- Carries all valves, regulators and tubes of a gas box, so that they are built and tested outside it.
- Datum: panel centre, x right, z up, in mm.
- Hangs on four posts at (±234, ±302.5). Each has a 16 mm shoulder and an M6 stud 17 long, welded to the back wall 10 mm behind the panel.
- Must pass an opening 740 high, which fittings narrow to x = -260 on the left and 251 on the right.
- Mounting blocks and clamps come on with M5 screws that reach 7.5 to 8 mm past the front face:
  - z 262: x -239, -185, ±78, ±146
  - z 254: ±34
  - z 225.5: -178, -154
  - z 189.5: -239, -185
  - z 178.5: ±31.8, ±85.8
  - z 2.5 and -114: ±78, ±146
  - z -72.5: ±24.8, ±92.8
  - z -87.5: 200, 224
- Gas parts weigh about 13 kg. One person lifts the whole, 25 kg at most.
- It must be earthed through the posts.
- 200 a year.

The lift limit settles the material. A plate of 494 x 635 x 8 mm weighs 6.8 kg in aluminium, which makes about 20 kg with the gas parts. In steel it would be 19.7 kg, and the whole would pass 25 kg.

The thickness comes from the screws. At 8 mm an M5 thread gets 7.5 mm of hold, one and a half diameters, and no screw sticks out behind.

The outline takes in the outermost screws, which lie 8 mm from the edge, and passes the opening's narrowest places with 13 mm on the left and 4 mm on the right. The plate is laser-cut, and the 30 holes are then drilled and tapped to position. Tapping them in the plate means no loose nuts behind it.

The four post holes are 7.1 mm for M6, because welded studs are never exactly in place. Serrated nuts bite through the anodised surface there and make the earth bond.

CAD program (FreeCAD, mm):

```python
"""Panel, lying flat: the brief's z is y here, and the front face lies on z = 0. The heights listed below count from the floor; PANEL_Z is the panel's centre."""

import FreeCAD as App
import Part
from FreeCAD import Vector

DEEP = 350
T = 3
CLEAR = {4: 4.5, 5: 5.5, 6: 6.6, 8: 9}
WELD_PLAY = 0.5  # added to a hole that has to find a welded stud or post
CORNERS = [(sx, sy) for sy in (-1, 1) for sx in (-1, 1)]
FS_HEX_Z = (15.7, 21)
FS_GASKET = 0.7
WELD_STUB, TEE_CUBE = 6.5, 8  # a micro orbital head needs 6.35 of straight tube on each side of its seam
MALE_L, TEE_ARM = FS_HEX_Z[1] + WELD_STUB, TEE_CUBE / 2 + WELD_STUB
GLAND_L, ARRESTOR_L, CHECK_L = 18.3, 84, 31.5
FEMALE_L = GLAND_L + FS_GASKET
AXIS = 11
VALVE_END = 14 + WELD_STUB
REG_END = 22 + WELD_STUB
POST_L = 10
PANEL_T = 8
RISER, LOW_RISER = (35, 34), (10, 27)  # height, and how far its two front screws lie from the line
PANEL_W, PANEL_H, PANEL_Z, PANEL_Y = 494, 635, 1147.5, DEEP - T - POST_L - PANEL_T
POSTS = [(sx * (PANEL_W / 2 - 13), PANEL_Z + sz * (PANEL_H / 2 - 15)) for sx, sz in CORNERS]
REAR, FRONT = PANEL_Y - LOW_RISER[0] - AXIS, PANEL_Y - RISER[0] - AXIS
STICKS = (-112, 112)
LOOP_X = 212
REG_Z = 1150
PURGE_Z = 1075
VENT_X = -166
INLET_X, ELBOW_H = -LOOP_X, 32
BRANCH_X = (STICKS[1] ** 2 + (REAR - FRONT) ** 2) / (2 * STICKS[1])  # a vent valve is as far from its stick as from the middle: one elbow serves both
BRANCHES = (-BRANCH_X, BRANCH_X)
TIP = VALVE_END + MALE_L  # from a valve's middle to its bead
PURGE_TEE_Z = REG_Z - REG_END - FEMALE_L - MALE_L - TEE_ARM
ISOLATOR_Z = PURGE_TEE_Z - TEE_ARM - VALVE_END
GAUGE_Z = REG_Z + REG_END + FEMALE_L + MALE_L + TEE_ARM
ARRESTOR_Z = GAUGE_Z + TEE_ARM + FEMALE_L + ARRESTOR_L / 2
VENT_TEE_Z = ARRESTOR_Z + ARRESTOR_L / 2 + FEMALE_L + TEE_ARM
UPPER_Z = VENT_TEE_Z + TEE_ARM + VALVE_END
ROOF_BEAD = UPPER_Z + TIP
EMERGENCY_Z, NITROGEN_Z, VENT_Z = UPPER_Z - 2 * VALVE_END - CHECK_L, ROOF_BEAD - MALE_L - REG_END, VENT_TEE_Z - ELBOW_H - VALVE_END
MOUNTS = [(INLET_X, UPPER_Z, LOW_RISER, -1), *[(x, z, RISER, 1) for z in (UPPER_Z, ISOLATOR_Z) for x in STICKS],
          *[(x, z, under, -1) for z, under in ((PURGE_Z, RISER), (VENT_Z, LOW_RISER)) for x in BRANCHES], (INLET_X, EMERGENCY_Z, LOW_RISER, -1),
          *[(x, REG_Z, RISER, 1) for x in STICKS], (0, NITROGEN_Z, RISER, -1)]
TUBE_CLAMPS = [(VENT_X, 1373), (LOOP_X, 1060)]
TUBE_CLAMP_SCREW = 12
RISER_TAPS = [(x + side * span, z) for x, z, (_, span), _ in MOUNTS for side in (-1, 1)]
CLAMP_TAPS = [(x + side * TUBE_CLAMP_SCREW, z) for x, z in TUBE_CLAMPS for side in (-1, 1)]
PANEL_TAPS = RISER_TAPS + CLAMP_TAPS

panel = Part.makeBox(PANEL_W, PANEL_H, PANEL_T, Vector(-PANEL_W / 2, -PANEL_H / 2, -PANEL_T))
panel = panel.makeFillet(5, [e for e in panel.Edges if abs(e.CenterOfMass.z + PANEL_T / 2) < 1e-6])

holes = [Part.makeCylinder((CLEAR[6] + WELD_PLAY) / 2, PANEL_T + 2, Vector(x, z - PANEL_Z, -PANEL_T - 1)) for x, z in POSTS]
holes += [Part.makeCylinder(5 / 2, PANEL_T + 2, Vector(x, z - PANEL_Z, -PANEL_T - 1)) for x, z in PANEL_TAPS]

result = panel.cut(holes)
Part.show(result)
```
